Each leg of a workshop machine's stand ends in two steel flanges, 2 mm thick and at right angles in plan, and this piece passes their load to a round rubber foot, 34 mm across, that hangs on an M6 screw. Measured from the screw's axis, the outside faces of the flanges lie 14 mm out, and each flange runs on to 21 mm on the inner side; the screw's nut is tightened from above, inside the angle. A leg presses down with up to 190 N, nothing may stick out where shoes and brooms pass, and 12,000 pieces are needed a year.

Two flanges standing off-centre must rest on a round foot, so a flat plate of DC01, 3 mm thick, closes the leg's end and is welded under both flanges.

Its two outer sides lie 14 mm from the screw, almost flush with the flanges. The opposite corner is rounded to 17 mm about the screw, which is the foot's own radius, so the plate ends where the rubber does. The hole is 6.6 mm, for M6.

The flanges' load acts about 8 mm from the screw. If the foot bore only at its middle, 190 N would bend the plate with 1.5 N·m, or 1,500 / (33 × 3² / 6) = 30 MPa across the hole, which is low for this steel.

With 12,000 a year and no folds, one die stroke pierces and blanks it. It is powder coated together with its leg, after welding.

CAD program (CadQuery, mm):

```python
"""Foot plate. Welded under both flanges of a leg; its origin is on the foot's screw."""

import cadquery as cq

CLEAR = {4: 4.5, 5: 5.5, 6: 6.6, 8: 9}  # clearance holes, ISO 273
STAND_T = 2
FOOT_D = 34
FOOT_IN = 17
FOOT_PLATE_T = 3


corner, r = 1.5 * STAND_T - FOOT_IN, FOOT_D / 2
plate = (
    cq.Workplane("XY", origin=(corner, corner, 0))
    .rect(r - corner, r - corner, centered=False)
    .extrude(FOOT_PLATE_T)
    .edges("<X and <Y").fillet(3)
    .edges("(<X and >Y) or (>X and <Y)").fillet(2)
    .edges(">X and >Y").fillet(r)
    .faces(">Z").workplane(origin=(0, 0, 0))
    .hole(CLEAR[6])
)

result = plate
```
